Where a robot's forearm rolls against its elbow, a red line should mark the joint. The forearm's end has a step for it, Ø136.9 and 5 mm wide, measured back from the end face; behind the step a thin steel band, Ø142 outside, is wrapped round the arm. The elbow, also Ø142, stands 1 mm ahead of the end face and turns by ±175° against it. The ring carries no load, but rental arms get scraped by straps and pallets, and the colour has to last. We need 400 a year.

Paint on the casting would be scraped off at exactly this edge, so the colour goes on a separate ring: 6061 aluminium, turned and anodised red. At 400 a year, turning needs no tooling of its own.

The bore is Ø137, which leaves a glue line of 0.05 mm on the step, and nothing else has to hold the ring. Its width of 5 mm fills the step and ends flush with the forearm, so the 1 mm gap to the elbow stays open. The outside is Ø143, half a millimetre proud of the arm all round, so a strap rubs on the anodised ring before it reaches the steel band or the elbow's paint beside it. Chamfers of 0.5 mm take the sharpness off the outer edges, and 0.3 mm inside helps the ring onto its step.

CAD program (CadQuery, mm):

```python
"""Red ring."""

import cadquery as cq


EDGE = 0.5  # chamfer on the outer edges
INNER_EDGE = 0.3
INNER, OUTER, WIDTH = 68.5, 71.5, 5


result = (
    cq.Workplane("XY")
    .circle(OUTER)
    .circle(INNER)
    .extrude(WIDTH)
    .edges(cq.selectors.RadiusNthSelector(-1))
    .chamfer(EDGE)
    .edges(cq.selectors.RadiusNthSelector(0))
    .chamfer(INNER_EDGE)
)
```
